The post is both corner upright and leg of a sideboard's frame. Datum: the frame's front face, the post's inner edge and the room floor.

- Two rails, 26 mm thick and flush in front, join its inner edge. Their tenons are 45 long, 9.8 thick and centred 13 behind the face: one 52.8 high at height 1287.5, one 34.8 high at 193.5.
- Two 11.9 mm pegs lock the upper tenon, 28 mm in, at heights 1272.5 and 1302.5. Their heads show in front.
- The end panel butts against its rear, centred 97 mm in, its outer face at 108. Dowels of 8 mm enter 11 mm at heights 250, 780 and 1220.
- The frame's top is at 1330.
- A quarter of the full cabinet rests on it: 1,200 N.
- It is handled and kicked daily.
- The same post, turned round, stands at the rear: 400 a year.

A leg with mortises near its top calls for long, straight grain, so this is one piece of solid oak, 1330 long. It is 108 wide, to finish flush with the end panel, and 26 thick like the rails. As a leg it is hardly loaded: 1,200 N on 108 × 26 mm is 0.43 N/mm².

The mortises are 10 wide, which leaves cheeks of 8 mm and 0.2 of play on the tenon. The router leaves round ends, so they are chopped square to 46 deep. The routed slot runs 3 mm deeper and takes the chips.

The peg holes are 12 mm and go right through. Between them and the inner edge are 22 mm of oak to resist the rail's pull. The dowel bores behind are 12 deep, so the front stays whole.

The edges round the front face are eased by 1.5 mm against knocks.

CAD program (CadQuery, mm):

```python
"""Right post."""

import cadquery as cq

WIDTH = 2280
HEIGHT = 1330
POST_W, POST_T, EASE = 108, 26, 1.5
LOW_RAIL_H = 55
LOW_RAIL_Z = 166
TENON_L, TENON_T, TOP_TENON_H, LOW_TENON_H = 45, 10, 53, 35
MORTISE_DEPTH, CHIP_ROOM = TENON_L + 1, 3
PEG_D = 12
PEG_IN = 28
PEG_PITCH = 30
PEG_Z = 1287.5
OPENING = WIDTH / 2 - POST_W
LOW_TENON_Z = LOW_RAIL_Z + LOW_RAIL_H / 2
PEG_ZS = (PEG_Z - PEG_PITCH / 2, PEG_Z + PEG_PITCH / 2)
OUTER_T = 22
DOWEL_D = 8
FACE_BORE = 12
POST_DOWEL_ZS = (250, 780, 1220)
END_X = WIDTH / 2 - OUTER_T / 2

MORTISES = ((LOW_TENON_Z, LOW_TENON_H), (PEG_Z, TOP_TENON_H))

part = (
    cq.Workplane("XY")
    .box(POST_W, POST_T, HEIGHT, centered=False)
    .faces("<Y")
    .edges()
    .chamfer(EASE)
)

for z, height in MORTISES:  # routed, then chopped square to fit the tenons
    mortise = cq.Workplane("YZ", origin=(0, POST_T / 2, z))
    part = part.cut(mortise.slot2D(height, TENON_T, 90).extrude(MORTISE_DEPTH + CHIP_ROOM))
    part = part.cut(mortise.rect(TENON_T, height).extrude(MORTISE_DEPTH))

pegs = (
    cq.Workplane("XZ")
    .pushPoints([(PEG_IN, z) for z in PEG_ZS])
    .circle(PEG_D / 2)
    .extrude(-POST_T)
)
dowels = (
    cq.Workplane("XZ", origin=(0, POST_T, 0))
    .pushPoints([(END_X - OPENING, z) for z in POST_DOWEL_ZS])
    .circle(DOWEL_D / 2)
    .extrude(FACE_BORE)
)

result = part.cut(pegs).cut(dowels)
```
